Please design the mount for a 400 W servo motor inside a closed, sealed robot elbow. There's no airflow, so the motor's heat has to leave through your part into the cast housing.

Datum: the motor's face and shaft axis. The motor is 60 mm square with a 50 mm pilot, 3 high, and four M4 screws on a 70 mm circle that come from the motor's side. Its pulley's wide part starts 17.5 mm in front of the face.

The housing has a flat pad parallel to the shaft, 36 mm from the axis and facing away from it. It has two M5 threads, 18 and 62 mm behind the face, both 39 mm to one side of the axis. The pad runs from 8 to 72 mm behind the face and from 32 to 51 mm to that side. A cover leaves 11 mm above the pad. The driven shaft lies 50 mm from the motor's axis, away from the pad, and 45 mm to the other side. The belt pulls with up to 160 N and must be tensioned here. 400 a year.

Two faces at right angles, a heat path and a belt adjustment suggest one bent plate. I laser-cut it from 5 mm 5052-H32, which conducts well. An inside radius of 5 mm is tight for this thickness, so trial bends have to be checked for cracks.

The leg lies on the motor's face, with a 50.2 mm hole for the pilot and four tapped M4 holes, so no nuts are needed behind the pulley. The pilot hole comes within 6 mm of the bend and two of the M4 holes within 5 mm, less than twice the thickness, so bending would pull them out of shape. The laser therefore cuts the pilot hole undersize and leaves out the M4 holes; after bending, the pilot hole is bored to 50.2 mm and the M4 holes are drilled and tapped. It ends 12.5 mm short of the pulley's wide part. The bend runs over the full 73 mm width, so heat isn't squeezed through a narrow neck, and the foot reaches 71 mm behind the face, so it touches the pad over nearly its whole length, in a strip 17 mm wide.

The two holes in the foot are slots, 5.5 mm wide with 4 mm of travel across the shaft. Sliding the motor 2 mm changes the 67 mm centre distance by about 2 × 45 / 67 = 1.3 mm, enough to tension the belt. The foot takes 5 of the 11 mm under the cover, leaving room for low screw heads and washers.

CAD program (CadQuery, mm):

```python
"""J4 motor bracket."""

import cadquery as cq

MOTOR_PILOT = 50
MOTOR_CIRCLE = 70
MOTOR_SCREW = 4
J4_MOTOR_AT = (-60, 50, 45)
BRACKET_PAD_Y = 86
BRACKET_PAD = [(-42, -84), (2, -84)]
CLEARANCE = 5.5
BRACKET_T = 5

BRACKET_FOOT = BRACKET_PAD_Y - J4_MOTOR_AT[1]
BRACKET_BEND = (-42, 31)  # v from and to
BRACKET_LEG = [(-31, -31), (18, -31), (24, BRACKET_BEND[0]), (BRACKET_FOOT - BRACKET_T, BRACKET_BEND[0]), (BRACKET_FOOT - BRACKET_T, BRACKET_BEND[1]), (-31, BRACKET_BEND[1])]
BRACKET_SLOTS = [(x - J4_MOTOR_AT[0], v + J4_MOTOR_AT[2]) for x, v in BRACKET_PAD]  # behind the face, v
BRACKET_SOLE = [(BRACKET_T, BRACKET_BEND[1]), (BRACKET_T, BRACKET_BEND[0]), (7, BRACKET_BEND[0]), (11, -49), (71, -49), (71, -10), (30, BRACKET_BEND[1])]
SOLE_RADII = [(11, -49, 2), (71, -49, 4), (71, -10, 8), (30, BRACKET_BEND[1], 8)]


def bracket_leg():
    leg = cq.Workplane("XY").polyline(BRACKET_LEG).close().extrude(BRACKET_T).edges("|Z and <X").fillet(4)
    pilot = cq.Workplane("XY").circle((MOTOR_PILOT + 0.2) / 2).extrude(BRACKET_T)
    taps = cq.Workplane("XY").polarArray(MOTOR_CIRCLE / 2, 45, 360, 4).circle(MOTOR_SCREW / 2).extrude(BRACKET_T)
    return leg.cut(pilot).cut(taps)


def bracket_sole():
    plane = cq.Plane(origin=(BRACKET_FOOT, 0, 0), xDir=(0, 0, -1), normal=(1, 0, 0))
    sole = cq.Workplane(plane).polyline(BRACKET_SOLE).close().extrude(BRACKET_T)
    for u, v, radius in SOLE_RADII:
        corner = cq.selectors.NearestToPointSelector((BRACKET_FOOT + BRACKET_T / 2, v, -u))
        sole = sole.edges("|X").edges(corner).fillet(radius)
    slots = cq.Workplane(plane).pushPoints(BRACKET_SLOTS).slot2D(CLEARANCE + 4, CLEARANCE, 90).extrude(BRACKET_T)
    return sole.cut(slots)


t = BRACKET_T
bend = (
    cq.Workplane("XY", origin=(0, 0, -t))
    .center(BRACKET_FOOT + t / 2, sum(BRACKET_BEND) / 2)
    .rect(t, BRACKET_BEND[1] - BRACKET_BEND[0])
    .revolve(90, (-1.5 * t, 0, 0), (-1.5 * t, -1, 0))
)

result = bracket_leg().union(bend).union(bracket_sole())
```
